Two of these plates, 8.3 mm apart, form the fixed half of hand crimping pliers. 20,000 a year; one part must serve on either side.

Datum: jaw pivot, x toward the grip, y toward the tool's back (mm).
- Pins: 7.9 at (0, 0); 5.9 at (-18, 13) and (22, 16.5); axle 7.4 at (49.5, 12); spring anchor 2.9 at (6.5, 30).
- An M3 locking screw threads in at (43.3, 19.9) or (39.5, 11.7).
- Worst load per plate, jaws blocked: pivot 13.2 kN down, front pin 10.5 kN up, axle 5.3 kN up. The hand adds 150 N, 80 mm into the grip.
- Grip: mouth at (93.5, 4.5), tilted 0.6°. Its seat runs from 1.9 mm above its inner face to 13.5 mm at 42 mm in and 12 mm at 102 mm. A window 8 to 18 mm in must retain it.
- Beyond x = 36, stay above the line (36, -0.9) to (93, 6): the other handle closes there.
- Damp vans.

The holes decide this plate. I take 42CrMo4 strip, 2.66 mm thick, hardened. The front pin then bears with 10,500/(2.66 × 6) = 658 MPa when the jaws are blocked. I expect the hole's edge to yield locally there, which is a known weak spot; 2 mm strip would raise the figure to 875 MPa.

The outline is rounded about the loaded holes. It leaves 5.5 mm of wall at the front pin and about 6.5 mm at the pivot.

At 20,000 a year the plate is pierced and blanked, and the pivot holes are reamed. The anchor's hole has only 2.3 mm to the edge, less than the strip's thickness, so it is drilled. Both M3 holes are tapped in every plate, so one die serves both sides.

The tail narrows toward its end to wedge in the grip, and a lug standing out about 2.3 mm snaps into the window. Nickel and chrome plating keeps off rust.

The part in FreeCAD (millimetres):

```python
"""Frame plate."""

import FreeCAD as App
import Part
from FreeCAD import Vector
from math import cos, radians, sin, tan


def polar(length, angle):
    return Vector(length * cos(radians(angle)), length * sin(radians(angle)), 0)


PLATE_T = 2.66  # 12 gauge strip
A = Vector(0, 0, 0)  # moving jaw on the frame
D = Vector(49.5, 12, 0)  # eccentric axle
JAW_PINS = [Vector(-18, 13, 0), Vector(22, 16.5, 0)]
FRAME_ANCHOR = Vector(6.5, 30, 0)
LARGE = 8
SMALL = 6
FRAME_ANCHOR_D = 3
AXLE = 7.5
SCREW = 3
SCREW_R = 10
SCREW_ANGLE = 128
WHEEL_NOTCHES = 10
WHEEL_PITCH = 360 / WHEEL_NOTCHES
SCREW_HOLES = [D + polar(SCREW_R, SCREW_ANGLE + k * WHEEL_PITCH) for k in (0, 1.5)]  # the screw locks a notched wheel that turns the axle; the second hole lets it be set by half notches
GRIP_L = 105.5
WALL = 1.9
DRAFT = tan(radians(0.6))  # the grip tapers all along to leave its mould
CREASE = 2.2
WAIST = 42
END_WALL = 2.9
LUG_X, LUG_OUT, LUG_R = (8, 18), 0.3, 1.4
TANG_L = 94
TANG_R = 3
TANG_BACK = {CREASE: 19, WAIST: 13.5, GRIP_L - END_WALL: 12}
FRAME_GRIP = App.Placement(Vector(93.5, 4.5, 0), App.Rotation(Vector(0, 0, 1), 0.6))


def tang(grip):
    """Corners of a plate where it wedges in its grip, with the lug that snaps into the grip's window."""
    inner = lambda x, r: (x, WALL + x * DRAFT, r)
    taper = (TANG_BACK[GRIP_L - END_WALL] - TANG_BACK[WAIST]) / (GRIP_L - END_WALL - WAIST)
    corners = [inner(0, 20), inner(LUG_X[0], 0.5), *((x, -LUG_OUT, LUG_R) for x in LUG_X), inner(LUG_X[1], 0.5), inner(TANG_L, TANG_R),
               (TANG_L, TANG_BACK[WAIST] + taper * (TANG_L - WAIST), TANG_R), (WAIST, TANG_BACK[WAIST], 20)]
    placed = [(grip.multVec(Vector(x, y, 0)), r) for x, y, r in corners]
    return [(p.x, p.y, r) for p, r in placed]


FRAME_OUTLINE = [(1, 34.5, 9), (-26.5, 18, 8), (-26.5, 4.5, 8.5), (-13, 4.5, 4), (-6.5, -13, 10.5), (36, -0.5, 10), *tang(FRAME_GRIP)]
FRAME_HOLES = [(A, LARGE), *((p, SMALL) for p in JAW_PINS), (D, AXLE), (FRAME_ANCHOR, FRAME_ANCHOR_D), *((p, SCREW) for p in SCREW_HOLES)]


def outline(corners):
    """Closed profile through (x, y, radius) corners, each rounded to its own radius."""
    points = [Vector(x, y, 0) for x, y, _ in corners]
    arcs = []
    for i, (_, _, r) in enumerate(corners):
        p = points[i]
        back = (points[i - 1] - p).normalize()
        ahead = (points[(i + 1) % len(points)] - p).normalize()
        half = back.getAngle(ahead) / 2
        start = p + back * (r / tan(half))
        middle = p + (back + ahead).normalize() * (r / sin(half) - r)
        end = p + ahead * (r / tan(half))
        arcs.append((start, middle, end))
    edges = []
    for i, (start, middle, end) in enumerate(arcs):
        edges.append(Part.Arc(start, middle, end).toShape())
        edges.append(Part.LineSegment(end, arcs[(i + 1) % len(arcs)][0]).toShape())
    return Part.Wire(edges)


plate = Part.Face(outline(FRAME_OUTLINE)).extrude(Vector(0, 0, PLATE_T))
for centre, d in FRAME_HOLES:
    plate = plate.cut(Part.makeCylinder(d / 2, PLATE_T + 2, centre - Vector(0, 0, 1)))

result = plate
Part.show(result)
```
